Battery leads pass down through a slot in the plastic tray on top of a spraying drone's hub. Below it is the main circuit board, and rinse water must not run in. We need a seal for that slot, 300 a year.

The datum is the slot's centre. The slot is 90 mm long in x and 26 mm wide, with round ends. Four silicone leads, 6 mm across, come through upright at x = ±27, y = ±5.45. Large connectors are already on their upper ends when the seal is fitted.

The seal lies on the tray's flat top. Battery packs stand at y = ±18, and foam blocks at x = ±58. There is no pressure, only splashes and some movement of the leads.

With only splashes to stop, a flat patch of soft rubber does the job, provided that the leads are sealed into it with silicone. It is 3 mm silicone rubber sheet with silicone adhesive on its underside, cut on a steel-rule die, so there is no mould to pay for at 300 a year.

The patch is 104 × 34 mm. It laps the tray by 7 mm at the slot's ends and 4 mm along its sides, which gives the adhesive a continuous border. It still lies 1 mm clear of the packs and 6 mm clear of the foam blocks. The corners are rounded to 6 mm so that they do not lift.

The four holes are 6 mm, the same as the leads, so the rubber touches them but does not squeeze them, and a lead pushed to one side leaves a gap on the other. The connectors cannot pass such holes, so a knife cut from the nearer long edge lets each lead in sideways. The adhesive holds only the outer 4 mm of that cut, where it lies on the tray; the inner 13 - 5.45 - 3 = 4.55 mm hangs over the slot and can gape.

The patch alone, then, does not keep rinse water off the board. Once it is stuck down, a bead of neutral-cure silicone about 5 mm wide goes round each lead and along its cut, and has a day to cure before the packs are plugged in. It bonds to the silicone leads, stays soft enough to move with them, and gives off no acid that would corrode the board. But it bonds poorly to EPDM and would peel off as the leads move, so the patch is silicone rubber too. The adhesive on its underside is a silicone one, since ordinary adhesives do not stick to silicone rubber. To reach the board later, the beads are cut and the patch is peeled off, and a new one is sealed in.

The model, in build123d:

```python
"""Harness seal."""

from build123d import *

HARNESS_SEAL, HARNESS_SEAL_CORNER = (104, 34, 3), 6  # shuts the tray's slot round the battery leads
PLUG_POLE = 5.45
TERMINAL_X = 27
PACK_LEAD = 6


def make_block(size, corner):
    with BuildPart() as block:
        with BuildSketch():
            RectangleRounded(size[0], size[1], corner)
        extrude(amount=size[2])
    return block.part


TERMINALS = [(x, y) for x in (-TERMINAL_X, TERMINAL_X) for y in (-PLUG_POLE, PLUG_POLE)]

with BuildPart() as seal:
    add(make_block(HARNESS_SEAL, HARNESS_SEAL_CORNER))
    with Locations(*TERMINALS):
        Hole(PACK_LEAD / 2)  # each lead goes in through a knife cut from the edge; a bead of silicone then seals lead and cut

result = seal.part
```
